- Job: the first turning link of a 5 kg robot arm. It sits on the upright base drive and carries the shoulder drive at its side.
- Datum: the upright axis; z = 0 at the lower end; x toward the side drive.
- Base drive: 110 mm across, enters from below and bears at z 47. Its 92 mm casing continues upward. Twelve M4 on a 102 mm circle, driven from above. On that circle, at 150° from x, a 3 mm dowel stands 3 mm up from the drive's seat.
- Side drive: axis at z 84; a 125 mm flange seats at x 64, inside an end face at x 75. Twelve M4 on a 117.5 mm circle, one 3 mm dowel. Wires pass inside that circle.
- Lower end: a seal collar of 115.5 mm, and a 122.5 mm foam ring sunk 1.7 mm.
- Cap: 132 mm across, centred at x −4, z 131, tilted 23° up toward x. Four radial screws at 62°, 135°, 225° and 298° from x, 4.5 mm below its joint.
- Load: 194 N m peak about either axis, 220 N weight.
- IP54, touched by people; 400 a year.

Two large bores cross inside one smooth shell, which calls for a core. I cast the housing in A356 in a sand mould with a single core, mill the seats and paint it. Walls are about 4 mm.

The load enters at the side flange and leaves at an inner ledge, so those two get the metal. The ledge is 8 mm thick with a 92 mm bore. Its twelve M4 at 3 kN hold 275 N m by friction (12 × 3000 × 0.15 × 0.051), above the 194. Above it the housing is open to at least 113 mm, so a straight driver reaches every screw.

The side flange's floor is 10 mm thick, for threads 8.5 mm deep. The two lowest would break into the barrel and the two highest into the cap's bore, so these four are tapped right through, with about 7 mm of thread each. A 104 mm opening inside the screw circle passes the wires.

At the top, a 126 mm bore leaves a 3 mm rim for the cap's gasket.

The model, in CadQuery:

```python
"""Shoulder housing."""

import math
import cadquery as cq

SHOULDER_HEIGHT = 130
BASE_SEAM = 46  # J1 seam above the table
LARGE_PORT = 76  # J2 and J3 seams beside the arm's plane
SEAM, SEAM_RING = 1, 0.7  # gap of a turning seam, and the ring in it
LEAD_IN = 0.5
RING_PLAY = 0.5
PITCH = {4: 0.7}  # ISO 261
CLEAR = {2: 2.4, 4: 4.5}  # ISO 273
DRILL_POINT = 0.3  # of the diameter, at 118 degrees
DOWEL_D, DOWEL_L = 3, 6  # ISO 2338
FOAM_FITTED = 2
FOAM_W = 3.5
FOAM_PLAY = 0.5

# The large drive: size 25 hat gear, 85 x 13 motor
SCREW, COUNT = 4, 12
START = 180 / COUNT
DOWEL_ANGLE = 180 - 2 * START
RIM_D, RIM, RIM_PCD, RIM_SCREW = 125, 6.5, 117.5, 14
RIM_THREAD = RIM_SCREW - RIM + 1
FLANGE = 12
GEAR_D, GEAR_PCD = 110, 102
CASE_D = 92
LEDGE = 8
LEDGE_Z = 47

WALL = 4  # castings
STOCK = 1.5  # left on cast faces that are machined
OVERRUN = 4  # of a casting's ends, for stock and draft
MOUTH_WALL = 3
TAB_L = 10
TAB_SCREW = 4.5
TAB_ANGLES = (62, 135, 225, 298)
CAP_SCREW_HEAD = 4
CAP_SCREW_FLOOR = 1.6
CAP_R, CAP_SLANT = 66, 23
MOUTH, SHIFT = 131, -4
FRONT = 116
FRONT_ROOM, BACK_ROOM = 127, 131
BARREL = [(-OVERRUN, 66, 0, 0), (40, 69.5, 4, 0), (85, 70, 13, -1)]
PORT, PORT_Z = LARGE_PORT - SEAM, SHOULDER_HEIGHT - BASE_SEAM
PORT_FLOOR, PORT_BORE = FLANGE + 9, 104
NECK = [(8, 73, 64), (42, 72, 66), (LARGE_PORT + OVERRUN, 67.5, 68)]
SADDLE_EDGE = 4
RISE = math.tan(math.radians(CAP_SLANT))
MOUTH_FLOOR = round(MOUTH - CAP_R * RISE * 0.75 - TAB_L - 1)


def polar(r, angle):
    return r * math.cos(math.radians(angle)), r * math.sin(math.radians(angle))


def circle_of(pcd, count, start=0):
    return [polar(pcd / 2, start + 360 * k / count) for k in range(count)]


def slanted(z, slant, shift=0):
    """A plane that rises toward the side port."""
    c, s = polar(1, slant)
    return cq.Plane(origin=(shift, 0, z), xDir=(-c, 0, -s), normal=(-s, 0, c))


def ellipse(x_radius, y_radius, plane):
    return cq.Face.makeFromWires(cq.Wire.makeEllipse(x_radius, y_radius, plane.origin, plane.zDir, plane.xDir))


def barrel_sections(rows):
    """Slanted sections that are circles when seen along the axis."""
    return [ellipse(r / math.cos(math.radians(slant)), r, slanted(z, slant, shift)) for z, r, slant, shift in rows]


def neck_sections(rows, z):
    return [ellipse(long, wide, cq.Plane(origin=(x, 0, z), xDir=(0, 0, 1), normal=(1, 0, 0))) for x, wide, long in rows]


def loft(sections):
    return cq.Workplane(obj=cq.Solid.makeLoft([face.outerWire() for face in sections]).clean())


def housing_skin():
    """Barrel and side neck as one solid, with their ends still long."""
    neck = loft(neck_sections(NECK, PORT_Z)).faces("<X").edges().fillet(SADDLE_EDGE)
    return loft(barrel_sections(BARREL + [(MOUTH + OVERRUN, CAP_R - 0.6, CAP_SLANT, SHIFT)])).union(neck)


def housing_room():
    """What the core leaves hollow: all but the walls, the front lip, the ledge for the drive and the port's floor"""
    lip, pilot, mouth = FRONT - 2 * STOCK, CASE_D - 2 * STOCK, 2 * (CAP_R - MOUTH_WALL - STOCK)
    under, over, floor, start = LEDGE_Z - STOCK, LEDGE_Z + LEDGE + STOCK, MOUTH_FLOOR - 3, NECK[0][0] + 2 * WALL
    beyond = PORT + 2 * OVERRUN
    front = [(lip, 7), (FRONT_ROOM, 14), (FRONT_ROOM, under - 5), (FRONT_ROOM - 6, under)]
    back = [(BACK_ROOM - 6, over), (BACK_ROOM, over + 5), (BACK_ROOM, floor - 8), (mouth + 2 * SHIFT - 1, floor + 1)]
    neck_limit = (
        cq.Workplane("XZ", origin=(0, 0, PORT_Z))
        .polyline([(start, 0), (start, 80), (PORT - PORT_FLOOR - 8, 80), (PORT - PORT_FLOOR, PORT_BORE / 2),
                   (beyond, PORT_BORE / 2), (beyond, 0)])
        .close()
        .revolve(360, (0, 0, 0), (1, 0, 0))
    )
    neck = (
        loft(neck_sections([(x, wide - WALL, long - WALL) for x, wide, long in NECK], PORT_Z))
        .intersect(neck_limit)
        .cut(cq.Workplane(origin=(0, 0, under)).circle((GEAR_D + 9) / 2).extrude(over - under))
    )
    profile = [(0, -2 * OVERRUN), (lip, -2 * OVERRUN), *front, (pilot, under), (pilot, over), *back, (0, floor + 1)]
    # leaves metal for the lowest screws of the port
    metal = cq.Workplane(origin=(lip / 2 + 0.2, 0, 0)).box(FRONT, FRONT, over, centered=(False, True, False))
    return (
        cq.Workplane("XZ")
        .polyline([(d / 2, z) for d, z in profile])
        .close()
        .revolve(360, (0, 0, 0), (0, 1, 0))
        .cut(metal)
        .union(cq.Workplane(origin=(SHIFT, 0, floor)).circle(mouth / 2).extrude(MOUTH + CAP_R / 2 + OVERRUN - floor))
        .union(neck)
    )


def seat(spot, way, d, depth):
    """A bore with a chamfered mouth."""
    spot, way = cq.Vector(*spot), cq.Vector(*way)
    lead = cq.Solid.makeCone(d / 2 + LEAD_IN, d / 2 - LEAD_IN, 2 * LEAD_IN, spot, way)
    return cq.Workplane(obj=cq.Solid.makeCylinder(d / 2, depth, spot, way)).union(cq.Workplane(obj=lead))


def cap_screws():
    """Where the cap's screws cross the mouth's bore, from the mouth's middle, and their way in."""
    spots = [polar(CAP_R - MOUTH_WALL, angle) for angle in TAB_ANGLES]
    return [(cq.Vector(x, y, x * RISE - TAB_SCREW), cq.Vector(-x, -y, 0).normalized()) for x, y in spots]


# Casting
below_port = cq.Workplane(origin=(PORT - 300, 0, 0)).box(300, 300, 300, centered=(False, True, False))
above_mouth = cq.Workplane(slanted(MOUTH, CAP_SLANT, SHIFT)).rect(300, 300).extrude(100)
casting = housing_skin().intersect(below_port).cut(above_mouth).cut(housing_room())

# Front holes
rebate = FOAM_FITTED + SEAM_RING - SEAM
foam_d = FRONT - RING_PLAY + 2 * FOAM_W + FOAM_PLAY
ledge = cq.Workplane(origin=(0, 0, LEDGE_Z))
casting = (
    casting
    .cut(cq.Workplane().circle(foam_d / 2).extrude(rebate))
    .cut(seat((0, 0, rebate), (0, 0, 1), FRONT, LEDGE_Z - rebate))
    .cut(seat((0, 0, LEDGE_Z), (0, 0, 1), CASE_D, LEDGE + STOCK + 1))
    .cut(ledge.pushPoints(circle_of(GEAR_PCD, COUNT, START)).circle(CLEAR[SCREW] / 2).extrude(LEDGE + STOCK))
    .cut(ledge.pushPoints([polar(GEAR_PCD / 2, DOWEL_ANGLE)]).circle((DOWEL_D + 0.5) / 2).extrude(DOWEL_L / 2 + 0.5))
)

# Rear holes
top = MOUTH + CAP_R / 2
casting = (
    casting
    .cut(cq.Workplane(origin=(SHIFT, 0, MOUTH_FLOOR)).circle(CAP_R - MOUTH_WALL).extrude(top - MOUTH_FLOOR))
    .cut(cq.Workplane(origin=(0, 0, LEDGE_Z + LEDGE)).circle((GEAR_D + 3) / 2).extrude(top - LEDGE_Z - LEDGE))
)

# Port holes
sunk = FLANGE - SEAM
port = cq.Workplane("YZ", origin=(PORT - sunk, 0, PORT_Z))
spots = sorted([(y, z) for z, y in circle_of(RIM_PCD, COUNT, START)], key=lambda p: p[1])
through, blind = spots[:2], spots[2:]  # they open into the barrel; the two highest, cut with the blind ones, run out into the cap's bore
casting = (
    casting
    .cut(seat((PORT, 0, PORT_Z), (-1, 0, 0), RIM_D, sunk))
    .cut(port.pushPoints(blind).circle(SCREW / 2).extrude(-RIM_THREAD))
    .cut(port.pushPoints(blind).circle((SCREW - PITCH[SCREW]) / 2).extrude(-(RIM_THREAD + 2 * PITCH[SCREW])))
    .cut(port.pushPoints(through).circle(SCREW / 2).extrude(-9))
    .cut(port.pushPoints([(RIM_PCD / 2, 0)]).circle(DOWEL_D / 2).extrude(-(DOWEL_L / 2 + 0.3)))
)

# Seats of the cap's screws
head_d = CAP_SCREW_HEAD + 0.6
for spot, way in cap_screws():
    spot = spot + cq.Vector(SHIFT, 0, MOUTH) - way * CAP_SCREW_FLOOR
    casting = (
        casting
        .cut(cq.Workplane(obj=cq.Solid.makeCylinder(CLEAR[2] / 2, CAP_SCREW_FLOOR + 1, spot, way)))
        .cut(cq.Workplane(obj=cq.Solid.makeCylinder(head_d / 2, 6, spot, way * -1)))
        .cut(cq.Workplane(obj=cq.Solid.makeCone(head_d / 2, 0, DRILL_POINT * head_d, spot, way)))
    )

result = casting
```
